A patrol robot warns people by an amber light all round the top of its mast, under the camera head. The part asked for here is the window that the light shines through.

From the mast's centre, x across and y to the rear:

- The mast's outline is 148 × 117 mm, and the window should be flush with it.
- Mast and head are held 14 mm apart by four sleeves, 8 mm in diameter, at (±65, ±48). A foam gasket, 3 mm thick before it is squeezed, takes 2 mm of that.
- Two 4 mm dowels pass at (±65, −30).
- An LED strip, 10 mm high, faces outward on a loop of 110 × 94 mm with 11 mm corners.
- Cables rise through the middle.

The head's screws must not load the window, which lives outdoors in sun and rain. 100 a year.

The window has to be clear, weatherproof and one closed ring, since every joint would show as a dark line and could leak. Acrylic does not yellow in the sun, and a laser leaves its edges clear, which here are the faces that light passes through.

It is cut from 12 mm extruded sheet, the height left beside the gasket, so no face needs machining. Extruded sheet is true to 5%, or 0.6 mm, which leaves the gasket squeezed by 0.4 to 1.6 mm. To keep rain out, the foam needs about a quarter of its thickness, or 0.75 mm, so the sheet is measured before it is cut, and none under 11.8 mm is used. Cast sheet won't do as it comes: it may be 1.6 mm thicker or thinner, and a thin one would leave the gasket loose. The outside is 148 × 117 mm with 5 mm corners. The opening is 112 × 96 mm with 12 mm corners, 1 mm clear of the LED strip.

That leaves side walls of 18 mm, with 4.7 mm of acrylic on each side of the 8.5 mm sleeve holes. The sleeves carry the screws' force, and the brittle ring feels only the gasket. The dowel holes are 5 mm, loose on purpose, because the dowels locate the head and not the window. All six are drilled in a jig.

The part in build123d (millimetres):

```python
"""Warning band."""

from build123d import *

MAST_X = 74
MAST_Y = (232, 349)
BAND_T = 12
BAND_OPENING = (112, 96)
FOOT_HOLES = (130, 96)
FOOT_DOWEL = (65, -30)
SUB = Mode.SUBTRACT
SIDES = (1, -1)  # left, right
ON_FLOOR = (Align.CENTER, Align.CENTER, Align.MIN)


def grid(dx, dy, z=0):
    return [Pos(i * dx / 2, j * dy / 2, z) for i in SIDES for j in SIDES]


def outline(points, plane=Plane.XY):
    """A sketch through corners (u, v), (u, v, radius) or (u, v, -chamfer)."""
    with BuildSketch() as sketch:
        Polygon(*[p[:2] for p in points], align=None)
        for u, v, size in (p for p in points if len(p) > 2):
            (fillet if size > 0 else chamfer)(sketch.vertices().sort_by_distance((u, v, 0))[0], abs(size))
    return plane * sketch.sketch


def rounded(x0, x1, y0, y1, radius, plane=Plane.XY):
    return outline([(x0, y0, radius), (x1, y0, radius), (x1, y1, radius), (x0, y1, radius)], plane)


def panel(size, radius, z=0, inset=0):
    """A centred rectangle with round corners."""
    return rounded(inset - size[0] / 2, size[0] / 2 - inset, inset - size[1] / 2, size[1] / 2 - inset, radius, Plane.XY.offset(z))


def rod(d, z0, z1, places=(Pos(),), mode=Mode.ADD):
    with Locations(*[p * Pos(0, 0, min(z0, z1)) for p in places]):
        Cylinder(d / 2, abs(z1 - z0), align=ON_FLOOR, mode=mode)


def drill(places, d, depth):
    """Holes that run down from each place."""
    rod(d, -depth, 0.5, places, SUB)


def spread(places, *more):
    return [p * q for p in places for q in more]


def lifted(places, *heights):
    return spread(places, *[Pos(0, 0, z) for z in heights])


BAND_SIZE = (2 * MAST_X, MAST_Y[1] - MAST_Y[0])
SLEEVE_D = 8
FOOT_DOWELS = [Pos(s * FOOT_DOWEL[0], FOOT_DOWEL[1], 0) for s in SIDES]


def band_plan(inset, z=0):
    return panel(BAND_OPENING, 12 - inset, z, inset)


t = BAND_T

with BuildPart() as band:
    extrude(panel(BAND_SIZE, 5), t)
    extrude(band_plan(0), t, mode=SUB)
    drill(grid(*FOOT_HOLES, t), SLEEVE_D + 0.5, t)
    drill(lifted(FOOT_DOWELS, t), 5, t)

result = band.part
```
